Design a cover for the oil filler on a robot's turning column. Take the column's flat floor as z = 0 and the swing axis as the origin. The filler plug is at (120, 72) mm. Two M8 threads for the cover are at (204, 76) and (172, 144).

A ring of M16 cap screws on a 356 mm circle passes under the same area; their heads are 24 mm across and 16 mm high. Outside the floor the column drops as a round skirt of 268 mm radius, and the cover should shed coolant and chips past that edge. Fixed lugs on the base pass below as the column turns; their tops are at z = -50.

It carries no load beyond a knock or a hand. It comes off for each oil change. We need 400 a year.

The cover has to bridge a screw ring, overhang a round edge and slope on every side, so I cast it as a shell in A356, in sand, with 6 mm walls and a 7 mm top. Round the shoulder where the two meet, a core with a square top edge would thin the shell to about 4 mm. So the core's top edge is bevelled to follow the shoulder, which keeps 6 mm or a little more there.

It narrows from its rim to a top 122 mm above the floor, so liquid runs off. Inside a radius of 197 mm its edge stays 20 mm up, which clears the M16 heads by 4 mm in height and 7 mm at the side. Outside a radius of 274 mm it hangs down to z = -42: a few millimetres off the skirt and 8 mm above the passing lugs.

Two round posts, 33 mm across, stand inside the shell over the M8 threads. Each has a 21 mm well open to the top, so a long key reaches the screw, and a 10 mm floor under the head. Only these two seats are spot-faced and drilled.

With parallel sides over 110 mm long, the posts and wells would not draw from the sand. Both have 1.5 degrees of draft, which widens the posts upward from 33 mm to 39 mm and the wells from 21 mm to 27 mm. Open wells would also catch coolant and chips, which would bury the screw heads, so a ribbed NBR rubber plug with a 33 mm head closes each 27 mm mouth. It comes out for the oil change.

The model, in build123d:

```python
"""Column hood."""

import math
from bisect import bisect
from collections import namedtuple
from itertools import accumulate
from build123d import *

STOCK, DRAFT = 4, 1.5
LEAD_IN = 0.8
PITCH = {3: 0.5, 4: 0.7, 5: 0.8, 6: 1, 8: 1.25, 10: 1.5, 12: 1.75, 14: 1.5, 16: 2, 20: 2.5, 22: 1.5, 24: 3}
TAP_DRILL = {3: 2.5, 4: 3.3, 5: 4.2, 6: 5, 8: 6.8, 10: 8.5, 12: 10.2, 14: 12.5, 16: 14, 20: 17.5, 24: 21}
CLEAR = {3: 3.4, 4: 4.5, 5: 5.5, 6: 6.6, 8: 9, 10: 11, 12: 13.5, 16: 17.5, 20: 22, 24: 25}


def section(x, y0, y1, z0, z1, n, mid, slope, side):
    """The outline across X at x: y0 to y1 wide at height mid, z0 to z1 high. n: 2 an ellipse, 3 full, 6 nearly square; (above, below) if they differ. Both halves lean in from mid by slope, the draft."""
    y, half, edges = (y0 + y1) / 2, (y1 - y0) / 2, []
    for high, power in zip((z1 - mid, z0 - mid), n if isinstance(n, tuple) else (n, n)):
        if abs(high) < 1e-6:
            edges.append(Edge.make_line((x, y1, mid), (x, y0, mid)))
            continue
        lean = min(slope * abs(high), 0.6 * half)
        turns = [k * math.pi / 400 for k in range(401)]
        rise = [abs(math.sin(t)) ** (2 / power) if 0 < k < 400 else 0 for k, t in enumerate(turns)]
        fine = [Vector(x, y + (half - lean * r) * math.copysign(abs(math.cos(t)) ** (2 / power), math.cos(t)), mid + high * r) for t, r in zip(turns, rise)]
        run = [0, *accumulate((b - a).length for a, b in zip(fine, fine[1:]))]
        spots = [(bisect(run, s := run[-1] * k / 12) - 1, s) for k in range(1, 12)]
        points = [fine[0], *(fine[i] + (fine[i + 1] - fine[i]) * ((s - run[i]) / (run[i + 1] - run[i])) for i, s in spots), fine[-1]]
        ways = [Vector(0, -lean, way * high).normalized() * (run[-1] / 12) for way in (1, -1)]
        edges.append(Edge.make_spline(points, ways, parameters=list(range(13)), scale=False))
    return Wire([edges[side < 0], Edge.make_line((x, y0, mid), (x, y1, mid))] if side else edges)


def rounded(s, depth, how):
    """Rows that close the end s over depth: a "dome", a barrel about "y" or "z" (which narrows at its tip, for draft), or "flat" with an edge of that radius."""
    x, y0, y1, z0, z1, n, mid = s
    y, out = (y0 + y1) / 2, []
    for f in (0.12, 0.2, 0.3, 0.4, 0.5, 0.6, 0.7, 0.8, 0.87, 0.93, 0.97, 0.99, 1):
        fy, fz = {"dome": (f, f), "y": (1, f), "z": (f, 1 - (1 - f) ** 4 * 1.3), "flat": (1, 1)}[how]
        edge = abs(depth) * (1 - f) * (how == "flat")
        out.append((x + depth * (1 - math.sqrt(1 - f * f)), y + (y0 - y) * fy + edge, y + (y1 - y) * fy - edge, mid + (z0 - mid) * fz + edge, mid + (z1 - mid) * fz - edge, n, mid))
    return out


def even(rows):
    """Rows at even steps, on curves that pass through the given ones and never overshoot them: a loft through uneven sections bulges."""
    flat = [(*r[:5], *(r[5] if isinstance(r[5], tuple) else (r[5], r[5])), r[6]) for r in rows]
    steps = [math.hypot(b[0] - a[0], max(abs(v - u) for u, v in zip(a[1:5], b[1:5]))) for a, b in zip(flat, flat[1:])]
    rates = [[(v - u) / h for u, v in zip(a, b)] for a, b, h in zip(flat, flat[1:], steps)]
    slopes = [rates[0], *([2 * p * q / (p + q) if p * q > 0 else 0 for p, q in zip(a, b)] for a, b in zip(rates, rates[1:])), rates[-1]]
    out, count = [], min(max(round(sum(steps) / 15), 20), 40)
    for i in range(count):
        s, k = i * sum(steps) / (count - 1), 0
        while k < len(steps) - 1 and s > steps[k]:
            s, k = s - steps[k], k + 1
        t, h = s / steps[k], steps[k]
        r = [(1 + 2 * t) * (1 - t) ** 2 * a + t * (1 - t) ** 2 * h * p + t * t * (3 - 2 * t) * b + t * t * (t - 1) * h * q for a, b, p, q in zip(flat[k], flat[k + 1], slopes[k], slopes[k + 1])]
        out.append((*r[:5], (r[5], r[6]), r[7]))
    return out


def laid(rows, wall, start, end, past):
    rows = [(*r[:5], r[5] if len(r) > 5 else 2.5, r[6] if len(r) > 6 else (r[3] + r[4]) / 2) for r in rows]
    if wall:
        slope = lambda k, i: (rows[min(k + 1, len(rows) - 1)][i] - rows[max(k - 1, 0)][i]) / (rows[min(k + 1, len(rows) - 1)][0] - rows[max(k - 1, 0)][0])
        rows = [(r[0], *(r[i] + wall * math.hypot(1, slope(k, i)) * (1 if i % 2 else -1) for i in range(1, 5)), *r[5:]) for k, r in enumerate(rows)]
    for way, how in ((1, start), (-1, end)):
        first, rest = (rows[0], rows[1:]) if way > 0 else (rows[-1], rows[-2::-1])
        first = (first[0] + way * (wall if how else -past * bool(wall)), *first[1:])
        rows = ((rounded(first, way * max(how[0] - wall, 1), how[1]) if how else [first]) + rest)[::way]
    return even(rows)


def body(rows, wall=0.0, start=None, end=None, side=0, past=1.0, draft=1.5, at=Plane.XY):
    """A smooth solid along X through rows (x, y0, y1, z0, z1, n, mid); n and mid may be left off; mid = z0 (a flat bottom) is for solid bodies with square or dome ends only.
    start, end: (depth, "dome", "y", "z" or "flat") closes that end inside the first or last x, round or with an edge radius, and the next row lies further in than depth; None cuts it square and leaves it open.
    With wall: the room inside, which runs past an open end. side: 1 or -1 gives only what lies above or below mid; a room then reaches 1 past it, so that a half shell is the one less the other. at: where X, Y and Z lie."""
    rows = [(*r[:6], r[6] - side * bool(wall)) for r in laid(rows, wall, start, end, past)]
    near = [(rows[max(k - 1, 0)], rows[min(k + 1, len(rows) - 1)]) for k in range(len(rows))]
    steep = [min(math.hypot(1, max(abs(b[1] - a[1]), abs(b[2] - a[2])) / (b[0] - a[0])), 4) for a, b in near]
    return Solid.make_loft([at * section(*r, math.tan(math.radians(draft)) * s, side) for r, s in zip(rows, steep)])


UPRIGHT = Plane((0, 0, 0), x_dir=(0, 0, 1), z_dir=(1, 0, 0))  # rows rise along z; their y0 and y1 count along -y, their z0 and z1 along x
WAYS = {"+X": ((1, 0, 0), (0, 1, 0)), "-X": ((-1, 0, 0), (0, -1, 0)), "+Y": ((0, 1, 0), (-1, 0, 0)), "-Y": ((0, -1, 0), (1, 0, 0)), "+Z": ((0, 0, 1), (1, 0, 0)), "-Z": ((0, 0, -1), (-1, 0, 0))}
CENTRE = ((0, 0),)


def facing(way, x=0, y=0, z=0):
    """A work plane through a point, looking that way out of the metal."""
    return Plane((x, y, z), x_dir=WAYS[way][1], z_dir=WAYS[way][0])


def outline(circles):
    """The face inside a band laid anticlockwise round the circles."""
    pairs = list(zip(circles, [*circles[1:], circles[0]]))
    normals = [math.atan2(b[1] - a[1], b[0] - a[0]) - math.acos((a[2] - b[2]) / math.dist(a[:2], b[:2])) for a, b in pairs]
    rim = lambda c, t: Vector(c[0] + c[2] * math.cos(t), c[1] + c[2] * math.sin(t))
    edges = []
    for k, (a, b) in enumerate(pairs):
        sweep = (normals[k] - normals[k - 1]) % math.tau - math.tau * (a[2] < 0)
        edges += [Edge.make_three_point_arc(rim(a, normals[k - 1]), rim(a, normals[k] - sweep / 2), rim(a, normals[k])), Edge.make_line(rim(a, normals[k]), rim(b, normals[k]))]
    return Face(Wire(edges))


def half_section(profile):
    """The sketch of a round piece from (diameter, height) points; a third number rounds that corner."""
    half = Face(Wire.make_polygon([(p[0] / 2, 0, p[1]) for p in profile]))
    for d, z, r in (p for p in profile if len(p) == 3):
        half = half.fillet_2d(r, [half.vertices().sort_by_distance((d / 2, 0, z))[0]])
    return half


def turned(profile, on=Plane.XY):
    return Solid.revolve(half_section(profile), 360, Axis.Z).moved(on.location)


def drafted(on, d, low, high):
    """A round post or well, d across at its low end, that widens upward with draft."""
    return turned([(0, low), (d, low), (d + 2 * (high - low) * math.tan(math.radians(DRAFT)), high), (0, high)], on)


Cut = namedtuple("Cut", "kind on spots d depth inner", defaults=[0])
HOLE_KINDS = ("tooling", "drill", "ream", "tap")


def faced(on, d, inner=0, high=STOCK + 1, spots=CENTRE):
    """A flat face or spot face, d across, cleared to that height above the plane; inner is the opening in its middle."""
    return Cut("face", on, spots, d, high, inner)


def drilled(on, spots, d, depth):
    return Cut("drill", on, spots, d, depth)


def cutter(cut):
    """The profile of the metal that a feature takes away."""
    d, depth = cut.d, cut.depth
    if cut.kind == "face":
        return [(0, 0), (d, 0), (d, depth), (0, depth)]
    if cut.kind == "seat":
        return [(0, -depth), (d, -depth), (d, -LEAD_IN), (d + 2 * LEAD_IN, 0), (0, 0)]
    if cut.kind == "spigot":
        return [(d, -depth), (cut.inner, -depth), (cut.inner, 0), (d - 2 * LEAD_IN, 0), (d, -LEAD_IN)]
    if cut.kind == "recess":
        return [(0, -depth), (d, -depth), (d, 0), (0, 0)]
    if cut.kind in ("drill", "tooling"):
        return [(0, -depth - 0.3 * d), (d, -depth), (d, 0), (0, 0)]
    if cut.kind == "ream":
        return [(0, -depth - 0.3 * (d - 0.3)), (d - 0.3, -depth), (d, -depth), (d, 0), (0, 0)]
    core, deep = TAP_DRILL[d], depth + 3 * PITCH[d]
    return [(0, -deep - 0.3 * core), (core, -deep), (core, -depth), (d, -depth), (d, 0), (0, 0)]


def places(on, spots=CENTRE, lift=0):
    return [on.location * Pos(u, v, lift) for u, v in spots]


def chips(cut):
    if cut.kind in ("skim", "pad"):
        return [Solid.extrude(outline(cut.spots), (0, 0, cut.depth)).moved(cut.on.location)]
    return [turned(cutter(cut), Plane(place)) for place in places(cut.on, cut.spots)]


def machine(cuts):
    """Cuts the features into the part that is being built."""
    holes = [cut for cut in cuts if cut.kind in HOLE_KINDS]
    for batch in filter(None, [*([cut] for cut in cuts if cut.kind not in HOLE_KINDS), holes]):
        add([solid for cut in batch for solid in chips(cut)], mode=Mode.SUBTRACT, clean=False)


SKIRT = 536
HOOD_HOLES = [(204, 76), (172, 144)]
HOOD = [(-42, -228, 0, 70, 334, 3.4), (0, -220, -4, 80, 304, 3.4), (60, -205, -15, 102, 268, 3.4), (98, -192, -26, 121, 245, 3.4), (114, -183, -35, 133, 234, 3.4), (122, -172, -46, 145, 224, 3.4)]
# The room lies 6 inside the skin and 7 under its top; its last rows turn in along the shoulder, which a square edge would thin to 4.
HOOD_ROOM = [(-43, -221.9, -6.1, 76.2, 326.6, 3.4), (0, -213.9, -10.1, 86.3, 296.8, 3.4), (60, -198.8, -21.1, 108.5, 261, 3.4), (98, -185.2, -32.7, 128.2, 237.6, 3.4), (107, -179.7, -38.3, 135.7, 231, 3.4), (115, -170.5, -47.5, 146.5, 222, 3.4)]
HOOD_SEAT = facing("+Z", z=10)
HOOD_CUTS = [faced(HOOD_SEAT, 18, high=3, spots=HOOD_HOLES), drilled(HOOD_SEAT, HOOD_HOLES, CLEAR[8], 11)]


def hood_skin():
    """The shell with two screw wells, cut back over the skirt and the column's ring of screws."""
    posts = [drafted(Plane(at), 33, 0, 160) for at in places(Plane.XY, HOOD_HOLES)]
    with BuildPart() as part:
        add(body(HOOD, draft=0, at=UPRIGHT))
        add(body(HOOD_ROOM, draft=0, at=UPRIGHT) - posts, mode=Mode.SUBTRACT)
        add(turned([(0, -50), (SKIRT + 12, -50), (SKIRT + 12, 0), (394, 0), (394, 20), (0, 20)]), mode=Mode.SUBTRACT)
        add([drafted(Plane(at), 21, 2, 160) for at in places(HOOD_SEAT, HOOD_HOLES)], mode=Mode.SUBTRACT)  # a rubber plug closes each mouth
    return part.part


skin = hood_skin()
rooms = []
cuts = HOOD_CUTS

with BuildPart() as part:
    add(skin, clean=False)
    for room in rooms:
        add(room, mode=Mode.SUBTRACT, clean=False)
    machine(cuts)

result = part.part
```
